Two of these lie across the underside of a stool's thin wooden seat, one near each end. Each joins a pair of leaning legs to the seat and keeps it flat.

Datum: the middle of the batten's underside.

- The seat is 16 mm thick, with its grain square to the batten. Its underside is flat to 124 mm either side of the middle.
- Each leg's axis enters the underside 88.5 mm from the middle and 2.0 mm toward the seat's end. Per millimetre of rise it moves 0.125 mm toward the middle and 0.203 mm away from the seat's end.
- Each leg has a 21.9 mm neck. It steps down to 19.9 mm, on a 118° cone, 12 mm along the axis from where it enters.
- Seat and batten together must hold a leg over at least 30 mm.
- Each leg pushes up with 541 N when the sitter is near the seat's end, midway between the legs.
- Dry winters, damp summers.
- 6,000 a year.

Thickness comes first. The legs bend the batten with 541 N x 88.5 mm = 48 N m. A 45 x 20 mm section of oak, grain along its length, takes that at 16 MPa. At 14 mm, the least the holding length allows, it would be 33 MPa, with only 2 mm of wood above the leg's shoulder. At 20 mm there are 8 mm.

The 45 mm width leaves about 9 mm beside each socket at its tightest, because the lean shifts the bore sideways through the depth. The length is 232 mm: 16 mm of wood remains beyond each socket, and the ends stay on the flat of the seat.

It is planed strip, trimmed and eased on a router, with 2 mm radii on the corners and lower edges. The sockets are 22 mm stepping to 20 mm, bored with a step drill in an angle jig once the batten is on the seat, so both bores share one axis. The 0.1 mm of play is for glue.

CAD program (CadQuery, mm):

```python
"""Batten."""

from math import cos, radians, sin, tan
import cadquery as cq

HEIGHT = 450
TRIM = 5  # leg tenons, wedges and pins are made so much too long, and cut flush in the glued stool
DRILL_POINT = 118  # the shoulders of legs and pins match the step drills
SEAT_T = 16
BATTEN_L, BATTEN_W, BATTEN_T, BATTEN_R = 232, 45, 20, 2
TENON_X, TENON_Y = 108, 84  # on the seat's top, where the lean brings the tenons a little inward
RAKE, SPLAY = 11.5, 7  # lean along and across the seat
NECK_D = 22
TENON_D = 20
NECK_IN, NECK_OUT = 12, 3  # the neck is housed in the batten, so the shoulder lies past the greatest bending
SEAT_Z = HEIGHT - SEAT_T
BATTEN_Z = SEAT_Z - BATTEN_T
RISE = cos(radians(RAKE)) * cos(radians(SPLAY))  # height gained by each mm of leg
LEG_L = HEIGHT / RISE
BATTEN_AT = BATTEN_Z / RISE
SHOULDER_AT = BATTEN_AT + NECK_IN
FOOT_X = TENON_X + HEIGHT * tan(radians(RAKE))
FOOT_Y = TENON_Y + LEG_L * sin(radians(SPLAY))
BATTEN_X = FOOT_X - (BATTEN_Z + BATTEN_T / 2) * tan(radians(RAKE))
BATTEN_PLACE = cq.Location((BATTEN_X, 0, BATTEN_Z))
RAKED = cq.Location((0, 0, 0), (0, 1, 0), -RAKE)  # the lean of the end frame at +X
HANDS = -1, 1  # the two legs of an end frame, seen from that end


def lean(hand):
    """Turns a leg from upright to the way it stands at the stool's +X end."""
    return RAKED * cq.Location((0, 0, 0), (1, 0, 0), hand * SPLAY)


def leg_place(hand):
    return cq.Location((FOOT_X, hand * FOOT_Y, 0)) * lean(hand)


def step_length(wide, narrow):
    return (wide - narrow) / 2 / tan(radians(DRILL_POINT / 2))


def spindle(stations):
    """A turning about Z through the stations."""
    profile = [(0, stations[0][1]), *[(d / 2, z) for d, z in stations], (0, stations[-1][1])]
    return cq.Workplane("XZ").polyline(profile).close().revolve(360, (0, 0, 0), (0, 1, 0))


def leg_socket():
    """The stepped bore through batten and seat, along a leg's axis."""
    return spindle([(NECK_D, BATTEN_AT - NECK_OUT), (NECK_D, SHOULDER_AT),
                    (TENON_D, SHOULDER_AT + step_length(NECK_D, TENON_D)), (TENON_D, LEG_L + TRIM)])


socket = leg_socket().val()
batten = (
    cq.Workplane("XY")
    .box(BATTEN_W, BATTEN_L, BATTEN_T, centered=(True, True, False))
    .edges("|Z or <Z")
    .fillet(BATTEN_R)
)
for hand in HANDS:
    batten = batten.cut(cq.Workplane(obj=socket.moved(BATTEN_PLACE.inverse * leg_place(hand))))

result = batten
```
